Packing round a flat valve gate has to be pressed down evenly, and tightened again in service, by the piece wanted here. Measured from the body's top face, the packing chamber is 30 mm deep, 23.5 x 130 mm in plan with 10 mm corners, and filled to 8.4 mm below the face. The gate, 7.5 x 114 mm with 2 mm edge radii, slides through its middle and must not be touched. Two M12 bolts stand 92 mm either side of the centre along the gate's width, threaded from 21 to 51 mm up; each pulls 4.2 kN. The piece must be able to sink a further 8 mm. Yoke feet, 10 mm high, begin 23 mm from the gate's middle plane, and the legs above them 25 mm. It is splashed with acid slurry. Yearly need: 1,500.

Cast 316 resists the slurry, and investment casting to size leaves nothing to machine.

A lip reaches 8.4 mm into the chamber with 0.4 mm of play a side, so the chamber guides the gland. The slot for the gate has 1.25 mm a side, more than that play, which keeps metal off the sealing faces.

The bolts bend the gland over the packing: 4.2 kN x (92 - 32.5 mm) = 250 N m at the middle. The 14 mm plate alone, 33 mm wide beside the slot, would see about 230 MPa there and yield. The lip stands under it as a rib and brings this to about 70 MPa.

The plate is 43 mm wide, so it passes between the yoke's feet as it sinks. It narrows to 32 mm at the ears, which have 14 mm holes and flat seats for the nuts.

The part in FreeCAD (millimetres):

```python
"""Gland.

Heights are measured from the centre of the valve's port, 143 mm below the body's top face.
"""

import FreeCAD as App
import Part
from FreeCAD import Vector

EAR_W = 32
EAR_Y = 108
EDGE_R = 1.5
GATE_T = 7.5
GATE_R = 57
GATE_EDGE_R = 2
PACKING, PACKING_RINGS = 8, 3  # square braid, as thick as the room round the gate
PACKED_H = 0.9 * PACKING
CHAMBER_T, CHAMBER_W, CHAMBER_R = GATE_T + 2 * PACKING, 2 * (GATE_R + PACKING), GATE_EDGE_R + PACKING
CHAMBER_Z, LEAD_IN = 113, 1  # milled, with a chamfer at its mouth and on the gland's lip
GLAND_Z, GLAND_T, GLAND_W, GLAND_L = 158, 14, 43, 126
GLAND_NECK, GLAND_R = 75, 12
GLAND_PLAY, GLAND_GAP = 0.4, 1.25  # a side: the lip is guided by the chamber, and the slot stays clear of the gate
LIP_Z = CHAMBER_Z + PACKING_RINGS * PACKED_H
GLAND_BOLT_Y = 92
GLAND_HOLE = 14
GLAND_BOLTS = [(0, j * GLAND_BOLT_Y) for j in (-1, 1)]


def quartered(*corners):
    """A whole outline from its corners in the first quarter."""
    return [(i * x, j * y) for i, j in ((1, 1), (-1, 1), (-1, -1), (1, -1)) for x, y in corners[:: i * j]]


def upright_edges(shape):
    """The vertical edges of a prism."""
    return [e for e in shape.Edges if e.BoundBox.ZLength > 1]


def level_edges(shape, z):
    """The edges that lie at height z."""
    return [e for e in shape.Edges if all(abs(v.Z - z) < 0.001 for v in e.Vertexes)]


def chamber(less, height):
    """A block with the plan of the packing chamber, smaller by so much a side, standing at LIP_Z."""
    t, w = CHAMBER_T - 2 * less, CHAMBER_W - 2 * less
    block = Part.makeBox(t, w, height, Vector(-t / 2, -w / 2, LIP_Z))
    return block.makeFillet(CHAMBER_R - less, upright_edges(block))


outline = [
    Vector(x, y, GLAND_Z)
    for x, y in quartered((GLAND_W / 2, GLAND_L / 2), (EAR_W / 2, GLAND_NECK), (EAR_W / 2, EAR_Y))
]
plate = Part.Face(Part.makePolygon(outline + outline[:1])).extrude(Vector(0, 0, GLAND_T))
plate = plate.makeFillet(GLAND_R, upright_edges(plate))
plate = plate.makeFillet(EDGE_R, level_edges(plate, GLAND_Z) + level_edges(plate, GLAND_Z + GLAND_T))

lip = chamber(GLAND_PLAY, GLAND_Z - LIP_Z)
lip = lip.makeChamfer(LEAD_IN / 2, level_edges(lip, LIP_Z))

slot = chamber(PACKING - GLAND_GAP, GLAND_Z + GLAND_T - LIP_Z)
bolt_holes = [
    Part.makeCylinder(GLAND_HOLE / 2, GLAND_Z + GLAND_T - LIP_Z, Vector(x, y, LIP_Z))
    for x, y in GLAND_BOLTS
]

gland = plate.fuse(lip)
# the root of the lip, on the underside of the plate
lip_root = [
    e
    for e in level_edges(gland, GLAND_Z)
    if abs(e.CenterOfMass.x) < CHAMBER_T / 2 and abs(e.CenterOfMass.y) < CHAMBER_W / 2
]
gland = gland.makeFillet(EDGE_R, lip_root).cut([slot] + bolt_holes)

result = gland
Part.show(result)
```
